Two upright side frames of a test rig must be tied together at the top rear so that they don't lean sideways.

- The frames' top members are hollow sections, 250 mm high, with inner faces 1,540 mm apart.
- The members' mid-height is 1,830 mm above the frames' feet.
- Sideways load: 8.3 kN in either direction, applied to the posts 1,375 mm above the feet, repeated for years. Treat the feet as hinged.
- A moving crossbeam works below; stay within the height of the top members.
- Indoors, painted with the frame.
- 10 a year.

With hinged feet, the two top corners share 8.3 × 1.375 = 11.4 kN m, so each beam end gets 5.7 kN m.

A closed box suits this: it is stiff both ways and is bought by the metre. I take 200 × 250 × 10 mm in S355. Its full 250 mm height puts its upper and lower walls level with those of the top members, so the corner moment passes from wall to wall through the weld. The members' corners are rounded to 15 mm, so the square ends leave a groove along both walls, 1 mm wide at the wall's inner side and 15 mm at its outer. A plain fillet doesn't bridge that: the groove must be filled flush with weld, in several runs. The modulus is about 603,000 mm³, so the stress is only 9 MPa. That low figure is welcome at a welded corner under repeated load.

The work is two square saw cuts, 1,540 mm apart. Welding closes both ends, so an 8 mm hole at mid-height, 60 mm from one end, lets hot air out.

The model, in FreeCAD:

```python
"""Top beam, drawn on end: z runs along it from one sawn end, y is up in the rig and x points to the rear."""

import FreeCAD as App
import Part
from FreeCAD import Vector

X = Vector(1, 0, 0)
FRAME_X = 870
POST_BOX = (200, 200, 12.5)
HEAD_BOX = (200, 250, 10)
CORNER = 1.5  # outer radius of a hot-finished box, in walls
SPAN = 2 * FRAME_X - POST_BOX[0]

TOP_BEAM_HOLES = [(8, 0, 60)]  # diameter, y, z; through the rear wall


def rounded_bar(w, h, r):
    bar = Part.makeBox(w, h, SPAN, Vector(-w / 2, -h / 2, 0))
    return bar.makeFillet(r, [e for e in bar.Edges if e.BoundBox.ZLength > SPAN / 2])


w, h, wall = HEAD_BOX
piece = rounded_bar(w, h, CORNER * wall).cut(
    rounded_bar(w - 2 * wall, h - 2 * wall, (CORNER - 1) * wall)
)

for d, y, z in TOP_BEAM_HOLES:
    piece = piece.cut(Part.makeCylinder(d / 2, 2 * wall, Vector(w / 2 - 1.5 * wall, y, z), X))

result = piece
Part.show(result)
```
